At each side of a belt conveyor this piece carries one end of the drive roller; two are needed a year, for indoor use. Take the roller's axis and the belt's centre as datum. The sealed bearing, 17 × 30 × 7 mm, sits from 41 to 48 mm out and needs 0.4 mm of float; the outer face is at 50 mm. The roller's tubular face, 47 mm inside and 52 mm outside, reaches 45 mm out and floats 0.55 mm either way, and the belt wraps it and may wander sideways. The conveyor rail ends 88 mm from the axis, 22.5 mm thick and 45 mm high, with M6 threads 16.5 mm above and below centre and 15 mm in from the outer face. Outside one of the two, a gearmotor carrier centres on a 26 mm spigot with four M4 screws on a 27 mm square; it brings 4.7 kg, 176 mm out, and 16 N m. One gearbox screw, 32.5 mm from the axis toward the rail, is driven from the other side, through both pieces. A feeder arm rests 22.5 mm above the axis.

The bearing position leaves a plate only 9 mm thick beside the belt, so I mill it from 6061 and bore the bearing seat and the 26 mm spigot hole in one set-up. That keeps roller and gearmotor in line. The seat is 7.4 mm deep for the float, and a 1.6 mm lip remains outside it.

The roller's face is longer than the gap between the cheeks, so each of its ends runs in a ring groove, 46 to 54 mm in diameter and 5 mm deep, whose outer wall remains only toward the rail. At mid-float 1 mm is free at the bottom.

The nose has a radius of 25 mm, inside the roller's 26 mm, so a wandering belt passes over it. Its top is cut flat at 22.5 mm as the feeder arm's seat.

Toward the rail, a foot 10 mm thick widens to the full 22.5 mm and takes the two M6 screws. An 8 mm hole lets the driver through to the gearbox screw.

The model, in OpenSCAD:

```openscad
// Drive cheek. Holds a bearing of the drive roller; z runs inward from the outer face, and the foot is screwed to the rail's end.
// A hex key fits between foot and roller, so both cheeks come down with the roller when its bearings are due.

$fn = 96;
EPS = 0.01;

CLEAR_M6 = 6.6;  // ISO 273 medium
LEAD_IN = 0.4;
DRIVE_X = -350;
ROLLER_D = 52;
SHELL_BORE = 47;
// where the shell's ends run in the cheeks
GROOVE_IN = SHELL_BORE - 1;
GROOVE_OUT = ROLLER_D + 2;
GROOVE_DEEP = 5;
RAIL_W = 22.5;
RAIL_H = 45;
RAIL_FROM = -262;
RAIL_CORE_IN = 15;
RAIL_CORE_UP = 16.5;
BEARING_D = 30;
BEARING_W = 7;
BEARING_LIP = 26;
HOUSING_PLAY = 0.4;  // each roller floats by 1.1, so that no stack of lengths pinches its bearings
HOUSING_DEEP = BEARING_W + HOUSING_PLAY;
CHEEK_T = 9;
CHEEK_NOSE = 25;  // the nose stays inside the belt's wrap
CHEEK_FOOT = 10;
CHEEK_TAIL = RAIL_FROM - DRIVE_X;
BELL_SCREW = 13.5;  // M4 on a square about the roller's axis
GEARBOX_BOLTS = 65;
ACCESS_D = 8;  // holes that a driver passes

// A hole that goes up from z = 0.
module hole(d, depth) {
    translate([0, 0, -EPS])
        cylinder(h = depth + EPS, d = d);
}

// A bore that something fits into, with its lead-in.
module fitting_bore(d, depth, lead_in = LEAD_IN) {
    hole(d, depth);
    translate([0, 0, -EPS])
        cylinder(h = lead_in + EPS, r1 = d / 2 + lead_in + EPS, r2 = d / 2);
}

module outline() {
    half = RAIL_H / 2;
    intersection() {
        union() {
            circle(CHEEK_NOSE);
            translate([0, -half])
                square([CHEEK_TAIL, RAIL_H]);
        }
        translate([-CHEEK_TAIL, -half])
            square([2 * CHEEK_TAIL, RAIL_H]);
    }
}

module groove() {
    translate([0, 0, CHEEK_T - GROOVE_DEEP])
        linear_extrude(GROOVE_DEEP + EPS)
            difference() {
                circle(d = GROOVE_OUT);
                circle(d = GROOVE_IN);
            }
}

module cheek() {
    difference() {
        union() {
            linear_extrude(CHEEK_T)
                outline();
            translate([CHEEK_TAIL - CHEEK_FOOT, -RAIL_H / 2, 0])
                cube([CHEEK_FOOT, RAIL_H, RAIL_W]);
        }
        groove();
        translate([0, 0, CHEEK_T])
            mirror([0, 0, 1])
                fitting_bore(BEARING_D, HOUSING_DEEP);
        fitting_bore(BEARING_LIP, CHEEK_T + EPS);
        translate([GEARBOX_BOLTS / 2, 0, 0])
            hole(ACCESS_D, CHEEK_T + EPS);  // in line with a screw of the gearbox
        for (x = [-BELL_SCREW, BELL_SCREW], y = [-BELL_SCREW, BELL_SCREW])
            translate([x, y, 0])
                hole(4, CHEEK_T + EPS);
        for (up = [-RAIL_CORE_UP, RAIL_CORE_UP])
            translate([CHEEK_TAIL, up, RAIL_CORE_IN])
                rotate([0, -90, 0])
                    hole(CLEAR_M6, CHEEK_FOOT + EPS);
    }
}

cheek();
```
